- Where a robot's cables come up through the turret's deck, this part holds them, so that they turn with the turret.
- Datum: the machined deck face, Ø145, with four M6 threads on Ø128.
- Below the deck: a fixed tube with a Ø80 bore, its top 2 mm under the face. The turret swings ±165° about it, and the two may not touch.
- Round the tube, just under the face, sits a Ø110 oil seal that needs cover from dust.
- Holding element: a slit rubber insert for a Ø62 seat, Ø63.5 × 30 mm when free, pushed in from above. The cables' weight pulls it down.
- Number: 300 a year. Indoors, with cardboard dust.

The rubber insert needs a round seat that reaches into a tube which doesn't turn with it. A Ø74 neck does that: 3 mm clear of the tube all round, and a 6 mm wall round the Ø62 seat.

The neck goes 60 mm down. At its foot a 4 mm lip narrows the bore to Ø52, so the insert can't be pulled through. The seat squeezes the insert by 1.5 mm, and that grip turns it with the gland.

A Ø144 × 6 mm flange lies on the deck under four M6 screws and covers the oil seal. The upper mouth is rounded with 6 mm, since the cables bend away over it.

All of it is round and lightly loaded, so I turn it from aluminium, neck first, then flange and seat. Anodising is enough, as nothing runs on it.

The part in build123d (millimetres):

```python
"""Cable gland."""

from collections import namedtuple
from math import cos, radians, sin
from build123d import *

Cut = namedtuple("Cut", "kind spots out d depth pitch", defaults=[0, 0])  # kind: face, seat, sink, hole, countersunk or tap; out: away from the metal
Ring = namedtuple("Ring", "bore od width")
Z = Vector(0, 0, 1)


def polar(length, angle):
    return Vector(length * cos(radians(angle)), length * sin(radians(angle)))


def circle_of(pcd, count, z=0.0, start=0.0, on=Location()):
    return [(on * Pos(polar(pcd / 2, start + 360 * k / count) + Z * z)).position for k in range(count)]


STOCK = 3
LEAD_IN = 0.8
G18, G18_PITCH, G14, G14_PITCH = 9.73, 0.907, 13.16, 1.337  # pipe threads G1/8 and G1/4
PITCH = {3: 0.5, 4: 0.7, 5: 0.8, 6: 1, 8: 1.25, G18: G18_PITCH, 10: 1.5, 12: 1.75, G14: G14_PITCH, 16: 2, 20: 2.5, 24: 3}
CLEAR = {3: 3.4, 4: 4.5, 5: 5.5, 6: 6.6, 8: 9, 10: 11, 12: 13.5, 16: 17.5, 20: 22}
COUNTERSINK_D = 13.6
GLAND_FLANGE, GLAND_FLANGE_H, GLAND_PCD, GLAND_D, GLAND_DEPTH, GLAND_LIP = 144, 6, 128, 74, 60, 4  # the gland caps the cable tube and turns the harness with the turret
GLAND_INSERT = Ring(36, 62, 30)
GLAND_CUTS = {"screw holes": Cut("hole", circle_of(GLAND_PCD, 4, GLAND_FLANGE_H, 45), Z, CLEAR[6], GLAND_FLANGE_H + 1)}


def lathe(profile):
    """A body of revolution about z from (diameter, z) corners."""
    return Solid.revolve(Face(Wire.make_polygon([(d / 2, 0, z) for d, z in profile])), 360, Axis.Z)


def tap_drill(d, pitch=0):
    return round(d - (pitch or PITCH[d]) + 0.001, 1)


def cutter(cut):
    """What one machining operation takes away, at each of its spots."""
    d, depth, over = cut.d, cut.depth, 0 if cut.kind == "hole" else 2 * STOCK
    if cut.kind == "tap":  # drilled three pitches past the thread
        core, floor = tap_drill(d, cut.pitch), depth + 3 * (cut.pitch or PITCH[d])
        profile = [(0, 0), (d, 0), (d, -depth), (core, -depth), (core, -floor), (0, -floor)]
    elif cut.kind == "seat":
        profile = [(0, 0), (d + 2 * LEAD_IN, 0), (d, -LEAD_IN), (d, -depth), (0, -depth)]
        if d <= 25:  # reamed, in a hole that is drilled deeper
            profile[-1:] = [(round(d) - 0.3, -depth), (round(d) - 0.3, -depth - 0.5), (0, -depth - 0.5)]
    elif cut.kind == "countersunk":
        profile = [(0, 0), (COUNTERSINK_D, 0), (d, (d - COUNTERSINK_D) / 2), (d, -depth), (0, -depth)]
    else:
        profile = [(0, over), (d, over), (d, -depth), (0, -depth)]
    tool = lathe(profile)
    return [Plane(spot, z_dir=cut.out).location * tool for spot in cut.spots]


def machine(*tables):
    """Cuts the listed faces, seats and holes out of the part that is being built."""
    cuts = [cut for table in tables for cut in table.values()]
    for kind in ("face", "sink", "seat", "hole", "countersunk", "tap"):
        if tools := [tool for cut in cuts if cut.kind == kind for tool in cutter(cut)]:
            add(tools, mode=Mode.SUBTRACT)


def half_section(profile, edge=LEAD_IN):
    """The face through (diameter, z) corners, with its outside corners chamfered; a third figure rounds that corner instead."""
    corners = [Vector(p[0] / 2, p[1]) for p in profile]
    around = list(zip(corners[-1:] + corners, corners, corners[1:] + corners[:1]))
    way = sum(b.cross(c).Z for _, b, c in around)
    outside = [b for (a, b, c), p in zip(around, profile) if len(p) == 2 and b.X and (b - a).cross(c - b).Z * way > 0 and abs((b - a).dot(c - b)) < 0.01]
    with BuildSketch() as section:
        Polygon(*(corners if way > 0 else corners[::-1]), align=None)
        if outside:
            chamfer([v for v in section.vertices() if Vector(v) in outside], edge)
        for corner, p in zip(corners, profile):
            if len(p) == 3:
                fillet(section.vertices().sort_by_distance(corner)[0], p[2])
    return Plane.XZ * section.face()


seat, floor = GLAND_INSERT.od, GLAND_LIP - GLAND_DEPTH
with BuildPart() as gland:
    revolve(half_section([(seat - 10, -GLAND_DEPTH), (GLAND_D, -GLAND_DEPTH), (GLAND_D, 0), (GLAND_FLANGE, 0), (GLAND_FLANGE, GLAND_FLANGE_H), (seat, GLAND_FLANGE_H, 6), (seat, floor), (seat - 10, floor)]), Axis.Z)
    machine(GLAND_CUTS)

result = gland.part
```
